Two of these pinions sit in each motorized camera bracket, 60,000 a year, one on each geared stepper. The shaft end is 3.5 mm across with two flats 2.3 mm apart and stands 3.0 mm out of a 5 mm shoulder; from that shaft's axis, one pinion drives a 58-tooth wheel at 20.4 mm and the other a 40-tooth wheel at 15.0 mm, both of module 0.6, 20 degrees, shifted -0.5. The motor's clutch slips at 0.11 N m at most, the teeth run in grease at about 11 turns a minute outdoors, and the wheels enter the mesh from the shaft's free end.

Both centre distances call for 10 teeth at module 0.6, so one part serves both motors. With so few teeth the profile is shifted out by 0.5, which thickens the roots.

At 60,000 a year I mould it in glass-filled PBT, which is stiff and takes up little water. At the clutch's limit the teeth see 0.11 / 0.003 = 37 N.

The root circle is 4.92 mm across and the bore 3.6, so the rim is only 0.66 mm thick. A press fit would load that rim all the time. The bore therefore has 0.1 mm of play on round and flats: the flats carry the torque and epoxy holds the pinion on. A 0.3 mm chamfer at the bore's mouth starts it on the shaft.

It fills the 3.0 mm of shaft beyond the shoulder. The teeth are bevelled at the free end, where the wheel slides in.

The model, in CadQuery:

```python
"""Pinion. Slips onto either motor, since its thin glass-filled rim bears no press: the flats carry the torque, and epoxy keeps it on."""

from math import acos, cos, degrees, radians, sin, tan
import cadquery as cq

LEAD_IN = 0.3
SHAFT_END_D = 3.5
SHAFT_FLATS = 2.3
SHAFT_L = 4.8
SHAFT_SHOULDER = 1.8
MODULE, PRESSURE_ANGLE, SHIFT, BACKLASH = 0.6, 20, 0.5, 0.13
PINION_TOOTH = (0.85, 1.4)  # addendum and dedendum, in modules
PINION_TEETH = 10
PINION_PLAY = 0.1  # on the motor's shaft, filled with epoxy


def polar(r, angle):
    return r * cos(radians(angle)), r * sin(radians(angle))


def turned(profile):
    """A ring or spigot round z from its (radius, z) corners."""
    return cq.Workplane("XZ").polyline(profile).close().revolve(360, (0, 0), (0, 1))


def tooth_radii(teeth, shift):
    """Root and tip."""
    addendum, dedendum = PINION_TOOTH
    return MODULE * (teeth / 2 + shift - dedendum), MODULE * (teeth / 2 + shift + addendum)


def gear(teeth, shift):
    """Outline of involute teeth with one tooth on +x; a pinion's flanks run straight below the base circle."""
    pitch_r, pressure = MODULE * teeth / 2, radians(PRESSURE_ANGLE)
    base_r, (root_r, tip_r) = pitch_r * cos(pressure), tooth_radii(teeth, shift)
    thickness = MODULE * (radians(90) + 2 * shift * tan(pressure)) - BACKLASH / 2

    def half_angle(r):
        roll = acos(min(base_r / r, 1))
        return degrees(thickness / (2 * pitch_r) + tan(pressure) - pressure - tan(roll) + roll)

    flank = (root_r, base_r, (base_r + tip_r) / 2, tip_r)
    outline = cq.Workplane("XY")
    for k in range(teeth):
        middle = 360 * k / teeth
        rising, falling = ([polar(r, middle + side * half_angle(r)) for r in flank] for side in (-1, 1))
        outline = outline.moveTo(*rising[0]) if k == 0 else outline.lineTo(*rising[0])
        outline = (
            outline.lineTo(*rising[1])
            .threePointArc(rising[2], rising[3])
            .lineTo(*falling[3])
            .threePointArc(falling[2], falling[1])
            .lineTo(*falling[0])
        )
    return outline.close()


def tooth_lead_in(teeth, shift, face, way):
    """Bevels the ends of the teeth at the face that enters the mesh; the teeth run along way (+1 or -1) from there."""
    tip_r = tooth_radii(teeth, shift)[1]
    return turned([(tip_r - 0.6, face), (tip_r + 0.3, face), (tip_r + 0.3, face + way * 0.45)])


def flatted(d, flats, length):
    """A round with two flats, which face +y and -y."""
    return cq.Workplane("XY").circle(d / 2).extrude(length).intersect(cq.Workplane("XY").box(2 * d, flats, 3 * length))


width = SHAFT_L - SHAFT_SHOULDER
result = (
    gear(PINION_TEETH, SHIFT)
    .extrude(width)
    .cut(flatted(SHAFT_END_D + PINION_PLAY, SHAFT_FLATS + PINION_PLAY, width))
    .faces("<Z")
    .edges()
    .filter(lambda e: e.Center().Length < SHAFT_END_D / 2 + PINION_PLAY)
    .chamfer(LEAD_IN)
    .cut(tooth_lead_in(PINION_TEETH, SHIFT, width, -1))
)
```
